This is the smooth cover over the hand of a black robot arm that works beside people. Heights run from its mouth toward the tool. The mouth continues a 94 mm round arm and fits over a metal insert, 87.8 mm across, which reaches in 14 mm and is to be bonded. A groove round the insert, 3 mm wide and 0.6 mm deep, begins 3 mm in from the mouth. Two round keys, 3 mm thick and 8 mm long, set its angle on an 88 mm circle at 90° and 240°, seen from the tool. Inside, the cover must clear parts that turn with it: 77 mm across up to 32.5 mm high, 68 mm up to 48.5, screw heads 66.5 mm across up to 51.5, 54 mm up to 60.5, and the 50 mm tool flange, whose face lies at 71.5 mm. Tools bolt to that face, so the cover must end below it. It carries no tool load, only knocks. 100 are needed each year.

A rounded closed shape with no seam suits an investment casting in A356, with a 1.8 mm wall. The skin swells to about 97 mm behind the mouth, so the inside is wider than the 88 mm seat. A solid core couldn't be drawn out, and a soluble one is used.

Toward the mouth the wall thickens, so that the seat can be bored true and still leave 3 mm of metal. The bore leaves 0.1 mm all round for epoxy. A groove 3 mm wide and 0.6 mm deep lets the epoxy set into a locking ring, and two flutes take the keys.

At the tool end a 51 mm opening clears the flange by 0.5 mm a side. A raised lip, 55 mm across, stiffens its edge and ends 3.5 mm below the tool face. Left square, the edges of this 2 mm wide lip could cut someone whom the hand knocks, so its outer edge is rounded to 0.8 mm and its inner edge broken by 0.3 mm. The outside is lacquered.

The part in FreeCAD (millimetres):

```python
"""Nose. z runs toward the tool and starts 8.5 mm outside the mouth, so the mouth lies at z = 8.5."""

import math
import FreeCAD as App
import Part
from FreeCAD import Vector

NOSE_WALL = 1.8
SEAT_WALL, CAST_STOCK, BOSS_RUN = 3, 1, 8
KEY_D, KEY_LEN, KEY_END_PLAY, KEY_TURNS = 3, 8, 0.2, (90, 240)  # two round keys clock each insert, in one position only
LOCK_AT, LOCK_W, LOCK_DEPTH = 3, 3, 0.6  # facing grooves in seat and spigot, in which the epoxy sets to a locking ring
NOSE_ROWS = [(47, 8.5), (47, 23), (51, 38), (41, 60), (31, 73), (14, 79), (0, 79)]  # control points: radius, z
NOSE_OPENING, NOSE_LIP_D, NOSE_LIP_TOP, NOSE_LIP_BLEND = 51, 55, 76.5, 1.5  # a raised lip closes round the tool flange
NOSE_LIP_ROUND, NOSE_LIP_BREAK = 0.8, 0.3  # the lip's outer and inner edge, so that it can't cut anyone
shell_d, ring_w, lap = 94, 17, 14
FINE = 0.02
EDGE = 0.5

end = ring_w / 2  # the shells end at +end and -end
seat_d = shell_d - 2 * SEAT_WALL


def polar(radius, degrees, z=0):
    return Vector(radius * math.cos(math.radians(degrees)), radius * math.sin(math.radians(degrees)), z)


def blend(rows, t):
    """The row at t (0 to 1) on the cubic B-spline that the rows control."""
    spans = len(rows) - 3
    knots = [0] * 3 + list(range(spans + 1)) + [spans] * 3
    first = max(0, min(int(t * spans), spans - 1))
    near = list(rows[first:first + 4])
    for level in (1, 2, 3):
        for k in range(3, level - 1, -1):
            share = (t * spans - knots[first + k]) / (knots[first + k + 4 - level] - knots[first + k])
            near[k] = [a + (b - a) * share for a, b in zip(near[k - 1], near[k])]
    return near[3]


def boss(wall, away, flare=0):
    """What is added to a wall at this distance from a mouth, so that the insert's seat can be bored, also where the skin flares out."""
    return (SEAT_WALL + CAST_STOCK - wall + max(0, flare)) * math.exp(-(away / (lap + BOSS_RUN)) ** 4)


def nose_curve(inner=False, steps=24):
    """The nose's outer or inner skin in the XZ plane, from the mouth to the axis."""
    points = []
    for k in range(steps + 1):
        before, here, after = (blend(NOSE_ROWS, k / steps + dt) for dt in (-1e-6, 0, 1e-6))
        run, rise = after[0] - before[0], after[1] - before[1]
        length = math.hypot(run, rise)
        depth = NOSE_WALL + boss(NOSE_WALL, here[1] - end, here[0] - shell_d / 2) if inner else 0
        points.append(Vector(round(here[0] - depth * rise / length, 3), 0, round(here[1] + depth * run / length, 3)))
    curve = Part.BSplineCurve()
    curve.interpolate(Points=points, InitialTangent=Vector(0, 0, 1), FinalTangent=Vector(-1, 0, 0))
    return curve, points


def outer_section():
    curve, points = nose_curve()
    lip_r, bore_r = NOSE_LIP_D / 2, NOSE_OPENING / 2

    # the lip's root: an arc that touches both the skin and the lip
    low, high = curve.FirstParameter, curve.LastParameter
    for _ in range(60):
        u = (low + high) / 2
        touch, way = curve.getD1(u)
        normal = Vector(way.z, 0, -way.x)
        normal.normalize()
        center = touch + normal * NOSE_LIP_BLEND
        if center.x > lip_r + NOSE_LIP_BLEND:
            low = u
        else:
            high = u
    halfway = normal + Vector(1, 0, 0)
    halfway.normalize()
    root_top = Vector(lip_r, 0, center.z)
    root = Part.Arc(touch, center - halfway * NOSE_LIP_BLEND, root_top)

    # the lip's outer edge
    round_low = Vector(lip_r, 0, NOSE_LIP_TOP - NOSE_LIP_ROUND)
    round_top = Vector(lip_r - NOSE_LIP_ROUND, 0, NOSE_LIP_TOP)
    inset = NOSE_LIP_ROUND * (1 - math.sqrt(0.5))
    lip_round = Part.Arc(round_low, Vector(lip_r - inset, 0, NOSE_LIP_TOP - inset), round_top)

    rest = Part.makePolygon([
        round_top,
        Vector(bore_r + NOSE_LIP_BREAK, 0, NOSE_LIP_TOP),
        Vector(bore_r, 0, NOSE_LIP_TOP - NOSE_LIP_BREAK),
        Vector(bore_r, 0, points[0].z),
        points[0],
    ])
    return Part.Face(Part.Wire([
        curve.toShape(curve.FirstParameter, u),
        root.toShape(),
        Part.LineSegment(root_top, round_low).toShape(),
        lip_round.toShape(),
        *rest.Edges,
    ]))


def inner_section():
    curve, points = nose_curve(inner=True)
    rest = Part.makePolygon([points[-1], Vector(0, 0, points[0].z), points[0]])
    return Part.Face(Part.Wire([curve.toShape(), *rest.Edges]))


nose = outer_section().revolve(Vector(0, 0, 0), Vector(0, 0, 1), 360)
nose = nose.cut(inner_section().revolve(Vector(0, 0, 0), Vector(0, 0, 1), 360))
nose = nose.cut(Part.makeCylinder(seat_d / 2, end + lap + EDGE))

# the ring of epoxy that locks an insert in its shell
nose = nose.cut(Part.makeCylinder(seat_d / 2 + LOCK_DEPTH, LOCK_W, Vector(0, 0, end + LOCK_AT)))

for turn in KEY_TURNS:
    nose = nose.cut(Part.makeCylinder(KEY_D / 2, KEY_LEN + KEY_END_PLAY, polar(seat_d / 2 + FINE, turn, end)))

result = nose.removeSplitter()
Part.show(result)
```
